- Right front leg of a hopping toy; it carries a separate paw. 200,000 a year.
- Datum: its pivot, x toward the tail, y up; z outward from the toy's middle plane.
- It is driven by a stub 9 mm across with flats 6 apart, whose normal is turned 133° from x. The stub runs from z = 28.6, where an 11.2 mm shoulder begins, to z = 35.1, and takes a 2.3 × 8 screw.
- A round cap, 15 mm across with a 10 mm skirt 2.9 deep, hides the screw and seats at z = 39.8.
- The paw's wavy top lies between y = −36 and −40. It has slots 3.3 × 9.1 at x = −13 and 0.5, centred on z = 32.8, down to y = −45.5.
- The pivot orbits 4 mm in a hollow of the body, floor at z = 24.2. The hollow's wall is 24.7 mm from the orbit's centre in front, 23.7 behind and 26 or more above.
- It swings 29°. A held sole, 58.6 below the pivot, sees up to 8 N in mid-stroke.

A held sole twists the socket with 8 × 0.0586 = 0.47 N m. Spread over two flats 6.7 mm long and 6 deep, that peaks near 10 MPa, which ABS carries. So the leg is one white ABS injection moulding with a plain keyed socket.

It is a 1.2 mm shell, open toward the body, where the opening is hidden. Socket, screw seat and cap recess all lie along z and draw in a two-part mould. A 12.8 mm boss surrounds the socket, and one upright web ties it to the outer skin. The screw clamps a 1.5 mm floor against the stub's end at z = 35.1, so the inner face stays at 25.3, 1.1 mm off the hollow's floor.

At the bottom a 2 mm floor closes the shell along the paw's wave. Two tongues, 3.2 × 9 mm, run on to y = −45 and are bonded in the paw's slots, so the joint doesn't rely on the butting faces.

The part in CadQuery (millimetres):

```python
"""Front leg right. Origin on its pivot, in the toy's middle plane; built as a left leg and mirrored, so outward is -Z in the result."""

import math
import cadquery as cq

WALL = 1.3  # under the cap's seat
THIN = 1.2  # the leg's shell
DRAFT = 0.6
PLAY = 0.15
SLIP = 0.05  # play of a pin or a bonded peg in its hole, on the diameter
CLEAR = 2.6
CRANK_AT, THROW, CRANK_ANGLE = (-40, 55), 4, 65
POST_AWAY = 16
POST_ANGLE = 120
STUB_D = 9
STUB_FLATS = 6
STUB_KEY = 6.5
FRONT_LEG = [((-21, 20.3), (17.5, 20.3), 14.5, 3.2, 3.2), ((-19.3, 0), (17.4, 0), 15.5, 3.2, 3.2), ((-17, -10), (14, -10), 16, 3.3, 3.3),
             ((-16.3, -20), (8.7, -20), 15.7, 3.4, 3.4), ((-17.3, -30), (5.7, -30), 15.5, 3.4, 3.4), ((-17.7, -44), (5.8, -44), 15.5, 3.4, 3.4)]
FRONT_CUFF = [(-17.8, -37.8), (-15.3, -39.7), (-11.6, -35.8), (-6, -40.2), (-0.8, -37.3), (3, -40.2), (9, -39.5)]
TOP, INNER, SEAT, MIDDLE, TONGUES = 19.7, 25.3, 39.8, 32.8, (-13, 0.5)
TONGUE, TONGUE_END = (3.2, 9), -45
CAP_D = 15
CAP_SKIRT = 10
CAP_WELL = 3.2
STUB_BELOW = 4.7
LEG_BOSS = 12.8


def polar(at, far, angle):
    return at[0] + far * math.cos(math.radians(angle)), at[1] + far * math.sin(math.radians(angle))


def bearing(a, b):
    return math.degrees(math.atan2(b[1] - a[1], b[0] - a[0]))


def slope(angle):
    return math.tan(math.radians(angle))


PIN_AT = polar(CRANK_AT, THROW, CRANK_ANGLE)
POST_AT = polar(CRANK_AT, POST_AWAY, POST_ANGLE)
LEVER_ANGLE = bearing(PIN_AT, POST_AT)


def post(z0, z1, d, draft=DRAFT):
    """A round post or hole on the pivot, d across at z0, that widens by the draft toward z1."""
    wide = d / 2 + (z1 - z0) * slope(draft)
    return (
        cq.Workplane("XZ")
        .polyline([(0, z0), (d / 2, z0), (wide, z1), (0, z1)])
        .close()
        .revolve(360, (0, 0, 0), (0, 1, 0))
    )


def rib(xs, ys, z0, z1, draft=DRAFT):
    """A rib or slot, of these limits at z0, that widens by the draft toward z1."""
    wide, high = xs[1] - xs[0], ys[1] - ys[0]
    grow = 2 * (z1 - z0) * slope(draft)
    return (
        cq.Workplane("XY", origin=(sum(xs) / 2, sum(ys) / 2, z0))
        .rect(wide, high)
        .workplane(offset=z1 - z0)
        .rect(wide + grow, high + grow)
        .loft(ruled=True)
    )


def about(middle, half):
    return middle - half, middle + half


def distances(lengths):
    """The distance run at each point of a path, from the lengths between its points."""
    run = [0]
    for length in lengths:
        run.append(run[-1] + length)
    return run


def passed(run, along):
    """How many points of a path lie at or before this distance."""
    return sum(far <= along for far in run)


def quarter(wide, high, fullness, steps):
    """(out, up) at evenly spaced steps, 0 to 1, along a quarter of a full oval that leans in for draft."""
    fine = [(abs(math.cos(t)) ** (2 / fullness), math.sin(t) ** (2 / fullness)) for t in (k * math.pi / 400 for k in range(201))]
    run = distances(math.hypot((b[0] - a[0]) * wide, (b[1] - a[1]) * high) for a, b in zip(fine, fine[1:]))
    spots = []
    for step in steps:
        k = min(passed(run, step * run[-1]), 200) - 1
        t = (step * run[-1] - run[k]) / (run[k + 1] - run[k])
        out, up = (a + (b - a) * t for a, b in zip(fine[k], fine[k + 1]))
        spots.append((out * (1 - 0.025 * up * min(high / wide, 1)), up))
    return spots


def limb(rows, cap, wall=0.0, foot=0.0, base=0.0, sections=18):
    """Half a body on Z = base, lofted through rows and rounded over the length cap at its first end. With wall: the room inside."""
    table = [(*a, *b, *rest) for a, b, *rest in rows]
    middles = [((r[0] + r[2]) / 2, (r[1] + r[3]) / 2) for r in table]
    run, last = distances(math.dist(a, b) for a, b in zip(middles, middles[1:])), len(rows) - 1
    rates = [[(v - u) / (run[j] - run[i]) for u, v in zip(table[i], table[j])] for i, j in ((max(k - 1, 0), min(k + 1, last)) for k in range(last + 1))]
    turns = [0.05 + (math.pi / 2 - 0.05) * k / 9 for k in range(10)]
    stations = [(wall + (cap - wall) * (1 - math.cos(t)), math.sin(t)) for t in turns] + [(cap + (run[-1] - cap) * k / sections, 1) for k in range(1, sections + 1)]

    def row(along):
        k = min(passed(run, along), last) - 1
        h = run[k + 1] - run[k]
        t = (along - run[k]) / h
        ax, ay, bx, by, *rest = ((1 + 2 * t) * (1 - t) ** 2 * a + t * (1 - t) ** 2 * h * p + t * t * (3 - 2 * t) * b + t * t * (t - 1) * h * q
                                 for a, b, p, q in zip(table[k], table[k + 1], rates[k], rates[k + 1]))
        return cq.Vector(ax, ay, base), cq.Vector(bx, by, base), *rest

    wires = []
    for along, size in stations:
        a, b, half, full_a, full_b = row(along)
        across = (a - b).normalized()
        inset_a, inset_b = (wall / max(across.cross((ahead - here).normalized()).Length, 0.6) for here, ahead in zip((a, b), row(along + 0.1)))
        a, b = a - across * inset_a, b + across * inset_b
        middle, wide, half, steps = (a + b) * 0.5, (a - b).Length / 2, half - wall, [i / 9 for i in range(10)]
        spots = quarter(wide, half, full_a, steps) + [(-out, up) for out, up in quarter(wide, half, full_b, steps)[-2::-1]]
        points = [middle + across * (wide * size * out) + cq.Vector(0, 0, up * (half * size + foot) - foot) for out, up in spots]
        wires.append(cq.Wire.assembleEdges([
            cq.Edge.makeSpline(points, parameters=[float(i) for i in range(len(points))]),
            cq.Edge.makeLine(points[-1], points[0]),
        ]))
    return cq.Workplane(obj=cq.Solid.makeLoft(wires))


def past_cuff(cuff, lift=0.0, z=(24, 46), draft=1.5):
    """All that lies below a wavy cuff."""
    def section(level, rise):
        wave = [cq.Vector(x, y + rise, level) for x, y in cuff]
        down = cq.Vector(0, -30, 0)
        corners = [wave[-1], wave[-1] + down, wave[0] + down, wave[0]]
        ways = [cq.Vector(1, 0, 0)] * len(wave)
        return cq.Wire.assembleEdges([cq.Edge.makeSpline(wave, ways), *[cq.Edge.makeLine(a, b) for a, b in zip(corners, corners[1:])]])
    return cq.Workplane(obj=cq.Solid.makeLoft([section(z[0], lift), section(z[1], lift + (z[1] - z[0]) * slope(draft))], True))


def leg_skin(wall=0.0):
    return limb(FRONT_LEG, TOP, wall, foot=0.2 + wall / 4, base=INNER, sections=10)


def stub_sketch(z, grow=0.0):
    """The stub's round with two flats, turned to the lever, at height z."""
    r, flat = STUB_D / 2 + grow, STUB_FLATS / 2 + grow
    rise = math.sqrt(r**2 - flat**2)
    return (
        cq.Workplane("XY", origin=(0, 0, z))
        .transformed(rotate=(0, 0, LEVER_ANGLE))
        .moveTo(flat, -rise)
        .lineTo(flat, rise)
        .threePointArc((0, r), (-flat, rise))
        .lineTo(-flat, -rise)
        .threePointArc((0, -r), (flat, -rise))
        .close()
        .val()
    )


def leg():
    end = SEAT - STUB_BELOW
    room = (
        leg_skin(THIN)
        .cut(past_cuff(FRONT_CUFF, 2))
        .cut(post(SEAT - WALL, 50, CAP_D + 2.8, 0))
        .cut(post(end - STUB_KEY + 0.5, 50, LEG_BOSS))
        .cut(rib((-0.5, 0.5), (-18, 30), end - 3, 50))
    )
    below = cq.Workplane("XY", origin=(0, 0, INNER)).rect(200, 200).extrude(-10)
    shell = leg_skin().cut(below).cut(past_cuff(FRONT_CUFF))
    for x in TONGUES:
        shell = shell.union(rib(about(x, TONGUE[0] / 2), (TONGUE_END, -30), *about(MIDDLE, TONGUE[1] / 2), -DRAFT))
    key = cq.Solid.makeLoft([stub_sketch(end, 0.05), stub_sketch(end - STUB_KEY, 0.05 + STUB_KEY * slope(DRAFT))], True)
    return (
        shell.cut(room)
        .cut(post(SEAT, 50, CAP_D + 2 * PLAY, 1))
        .cut(post(SEAT - CAP_WELL, 50, CAP_SKIRT + SLIP, 0))
        .cut(post(20, 50, CLEAR, 0))
        .cut(cq.Workplane(obj=key))
    )


piece = leg()

result = piece.mirror("XY")
```
